The thigh of a leg exoskeleton is a hollow box of two thin metal skins, open at the top near the groin, and this piece keeps the wearer off its edges. From the leg's centre, the outer skin's inner face runs straight across 101 mm ahead, then rounds back at 95 mm radius on the outer side and 32 mm on the inner. The other skin lies 82 mm ahead and rounds at 66 mm. A bulkhead closes the box 3 mm below the edges and ends 34 mm to the inner side. Its top has a pocket 3.5 mm deep inside a rim 2 mm wide, and is solid from 31 mm ahead of the leg's centre on back. Past the bulkhead's inner end the skins meet, and end together in a square corner 62 mm ahead and 54 mm to the inner side. On the outer side they run on to 24 and 34 mm behind the leg's centre. On the outer side a tube 28 mm across passes through the bulkhead, centred 105 mm out, level with the leg's centre. The socket on its top is 34 mm across, and at the lowest setting comes down to 9 mm above the bulkhead. Just under it two pins 4 mm across stand out of the tube, one toward each skin, and end 0.8 mm short of it; at that setting they dip 0.5 mm below the edges. The thigh and clothing press and rub here in every step, wet or dry; 400 a year.

Bare sheet edges would cut at the groin, so the pad has to stand above them. With the bulkhead 3 mm down, 8 mm of foam rises 5 mm over both skins and leaves some height when it is pressed. The bulkhead's rim bears it along both skins; over the pocket it can sink up to 3.5 mm further.

Closed-cell foam doesn't hold water, and a flat piece only has to be cut from sheet. Its outline follows both skins without a gap, so they keep it from shifting toward either. But they hold only 3 of its 8 mm, and nothing stops it at its ends or from lifting. Waterproof contact adhesive therefore holds it on the bulkhead's rim and against both skins, and keeps sand out of the joint. It is about 19 mm wide in front and 33 mm at the outer end. There it stops 22 mm ahead of the leg's centre, 8 mm clear of the tube and, seen from above, 5 mm clear of the socket. The corners at its two ends are rounded at 1.5 mm.

The pad alone would leave edges bare past both its ends: about 38 mm at the inner end, right at the groin, and 46 and 56 mm at the outer end. Rubber edge trim, glued on, therefore covers them, with legs at most 3 mm deep to clear the bulkhead and the heads of its screws. Each skin takes trim for 1 mm sheet. Where the two have met, about 18 mm before their corner, one strip for 2 mm sheet goes over both; just ahead of it, where the gap closes, the legs between the skins are cut off over 5 mm. Beside each of the tube's two pins, 8 mm of the trim is cut flush with the skin's face toward the tube, or the pins would catch it at the lowest setting. The skins' designer is asked to round their square corner at 5 mm, so that the trim can run on round it and 175 mm down the upright edge below, which is just as bare. As drawn, the corner is still square and could cut: no leg may be worn before it is rounded and trimmed. The thigh's cloth and strap cross that edge on the outside, so the trim goes on first and they are bonded over its outer leg. The model holds only the pad.

CAD program (build123d, mm):

```python
"""Groin pad."""

import math
from build123d import *

SKIN = 1
FOAM = 8
LEAD_IN = 0.5
SEAT_LEAD = 0.3
THIGH_WAIST = (-102, 12, 33, 30)
THIGH_TOP = (-102, 27, 96, 0)
LINER = (-82, 22, 66, 0)
FORM_BACK = 46                               # the skins' flanks are drawn back to twice this y
RING_R = 22
BRACKET_TIP = -34


def polar(r, degrees):
    return r * math.cos(math.radians(degrees)), r * math.sin(math.radians(degrees))


def outline(corners):
    """A face from corners (x, y, radius)."""
    edges, ends = [], []
    for k, (x, y, r) in enumerate(corners):
        p = Vector(x, y)
        a, b = ((Vector(*corners[(k + i) % len(corners)][:2]) - p).normalized() for i in (-1, 1))
        half = math.radians(a.get_angle(b)) / 2
        ends.append((p + a * (r / math.tan(half)), p + b * (r / math.tan(half))))
        if r:
            edges.append(Edge.make_three_point_arc(ends[-1][0], p + (a + b).normalized() * (r / math.sin(half) - r), ends[-1][1]))
    edges += [Edge.make_line(p[1], q[0]) for p, q in zip(ends, ends[1:] + ends[:1])]
    face = Face(Wire(edges))
    return face if face.normal_at().Z > 0 else -face


def lead_in(d, mouth, way, size=LEAD_IN):
    add(Solid.make_cone(d / 2 + size, d / 2, size, Plane(mouth, z_dir=way)), mode=Mode.SUBTRACT)


def on_flank(section, y, out=0):
    """The point of a shell's flank at y, moved outward from its outer face."""
    front, crown, r, flare = section
    nx, ny = polar(1, -flare)
    return crown + r * nx + (y - front - r - r * ny) * math.tan(math.radians(flare)) + out * nx, y + out * ny


def section_face(outer, inner, wall=0):
    """What lies inside a section, whose two sides may differ."""
    def half(section):
        front, crown, r, flare = section
        return [(crown + (r - wall) * math.tan(math.radians(90 - flare) / 2), front + wall, r - wall), (*on_flank(section, 2 * FORM_BACK, -wall), 0)]
    return outline(half(outer) + [(-x, y, r) for x, y, r in half(inner)[::-1]])


def thigh_box_section(back):
    """The room between shell and liner, as far back as that y."""
    with BuildSketch() as room:
        add(section_face(THIGH_TOP, THIGH_WAIST, SKIN))
        add(section_face(LINER, LINER), mode=Mode.SUBTRACT)
        with Locations((BRACKET_TIP, back)):
            Rectangle(200, 200, align=(Align.MIN, Align.MAX), mode=Mode.INTERSECT)
        fillet(room.vertices().filter_by(lambda v: math.isclose(v.X, BRACKET_TIP) or math.isclose(v.Y, back)), 1.5)
    return room.face()


def groin_pad_flat():
    """It lies on the bulkhead at z = 0, and stands above the edges of both skins; past its two ends, rubber trim covers them. The leg's centre is the origin, -y is ahead and +x the outer side."""
    return thigh_box_section(-RING_R)


sketch = groin_pad_flat()
t = FOAM
reamed = ()

with BuildPart() as part:
    extrude(sketch, amount=t, dir=(0, 0, 1))
    for d, x, y in reamed:
        lead_in(d, (x, y, 0), (0, 0, 1), SEAT_LEAD)
        lead_in(d, (x, y, t), (0, 0, -1), SEAT_LEAD)

result = part.part
```
